This gear drives an arm joint of a painting robot, reversing constantly, with 130 Nm rated and 167 Nm peak; it must turn a 54-tooth wheel of module 3 at a third of its own speed, 108 mm from the wheel's axis. Measured from the drive's mounting face, the wheel's teeth lie from 52 to 78 mm, and the shaft is 24.03 mm in diameter from a 28 mm shoulder at 33 mm to its end at 73.7 mm, where it has an M6 thread for a retaining washer; an 8 mm wide key lies from 37.5 to 73.5 mm, its top 15 mm from the axis. A guard leaves 32 mm of radius, the mesh is greased and set to 0.05 mm of backlash, and 240 are needed a year.

A third of 54 gives 18 teeth, with a 54 mm pitch circle. The face is 28 mm wide and overlaps the wheel by 1 mm at each end. At peak the teeth carry 167 / 0.027 = 6.2 kN, so the gear is 42CrMo4, hobbed and then induction hardened.

Reversing torque would hammer a key in a loose bore. The gear is therefore shrunk on with 0.03 mm of interference, over a hub 38 mm across that runs 18 mm back to the shaft's shoulder. Fit length is 41 mm. At 79 MPa and a friction of 0.12 it holds π × 24² / 2 × 41 × 79 × 0.12 = 350 Nm, before the loss at the keyway: about twice the peak. The key is a reserve.

The bore is ground after hardening. A recess 35 mm wide and 5 mm deep sinks the retaining washer; its floor stands 0.3 mm beyond the shaft's end, so the washer clamps the gear and not the shaft.

The part in FreeCAD (millimetres):

```python
"""Arm pinion. z = 0 is the teeth's end nearer the drive, 51 mm from the drive's mounting face; z points away from the drive."""

import FreeCAD as App
import Part
from FreeCAD import Vector
from math import acos, cos, degrees, pi, radians, sin, tan

NEAR, FAR = -1, 1  # signs for the two flanks of a tooth
SIDES = (NEAR, FAR)
LEAD_IN = 0.5  # chamfer on the edges of turned pieces
MODULE, BACKLASH = 3, 0.025  # a gear's half of the 0.05 to which each mesh is set
PINION_TEETH = 18
PINION_W = 28
PINION_BORE = 24
PINION_RECESS = (35, 5)
PINION_HUB = (38, 18)
PINION_KEY = (8, 7, 36)


def polar(radius, angle, z=0):
    return Vector(radius * cos(radians(angle)), radius * sin(radians(angle)), z)


def half_section(outside, inside, edge=LEAD_IN):
    """What is revolved to a turned piece. outside, inside: z, diameter, z, diameter, ... z, with z rising. Square outer edges get a chamfer."""
    def chain(steps):
        return [Vector(d / 2, 0, z) for z0, d, z1 in zip(steps[::2], steps[1::2], steps[2::2]) for z in (z0, z1)]

    corners, points = chain(outside) + chain(inside)[::-1], []
    for before, here, after in zip(corners[-1:] + corners[:-1], corners, corners[1:] + corners[:1]):
        u, v = (here - before).normalize(), (after - here).normalize()
        broken = u.cross(v).y < -0.999 and min((here - before).Length, (after - here).Length) > 2.4 * edge
        points += [here - u * edge, here + v * edge] if broken else [here]
    return Part.Face(Part.makePolygon(points + points[:1]))


def keyway_top(shaft, key):
    return (shaft + key[1]) / 2 - 0.2


def half_tooth(radius, module, teeth, backlash):
    """Half the angle that an involute tooth of 20 degrees spans at that radius."""
    pitch, pressure = module * teeth / 2, radians(20)
    roll = acos(min(pitch * cos(pressure) / radius, 1))
    return degrees((pi * module / 2 - backlash) / (2 * pitch) + tan(pressure) - pressure - tan(roll) + roll)


def toothed(module, teeth, backlash, tip, z):
    """A gear's outline at height z, with a tooth on +x."""
    pitch = module * teeth / 2
    root = pitch - 1.25 * module
    start = pitch * cos(radians(20))
    flank = [(r, half_tooth(r, module, teeth, backlash)) for r in (start, (start + tip) / 2, tip)]
    edges = []
    for k in range(teeth):
        middle = 360 * k / teeth
        rise, fall = ([polar(r, middle + way * half, z) for r, half in flank] for way in SIDES)
        feet = [polar(root, angle, z) for angle in (middle - flank[0][1], middle + flank[0][1], middle + 360 / teeth - flank[0][1])]
        edges += [
            Part.LineSegment(feet[0], rise[0]).toShape(),
            Part.Arc(*rise).toShape(),
            Part.LineSegment(rise[2], fall[2]).toShape(),
            Part.Arc(*fall[::-1]).toShape(),
            Part.LineSegment(fall[0], feet[1]).toShape(),
            Part.LineSegment(feet[1], feet[2]).toShape(),
        ]
    return Part.Face(Part.Wire(edges))


teeth = PINION_TEETH

hub, length = PINION_HUB
tip = MODULE * (teeth / 2 + 1)

gear = half_section((-length, hub, 0, 2 * tip, PINION_W), (-length, PINION_BORE, PINION_W - PINION_RECESS[1], PINION_RECESS[0], PINION_W))
gear = gear.revolve(Vector(0, 0, 0), Vector(0, 0, 1), 360)
gear.rotate(Vector(0, 0, 0), Vector(0, 0, 1), 180 / teeth)  # puts the seam in a gap between teeth

# The hub is thinner than the root circle, so the toothed prism can run past both ends
prism = toothed(MODULE, teeth, BACKLASH, tip + 0.1, -length - 1).extrude(Vector(0, 0, length + PINION_W + 2))
gear = gear.common(prism)

keyway = Part.makeBox(keyway_top(PINION_BORE, PINION_KEY), PINION_KEY[0], length + PINION_W, Vector(0, -PINION_KEY[0] / 2, -length))
gear = gear.cut(keyway)

result = gear
Part.show(result)
```
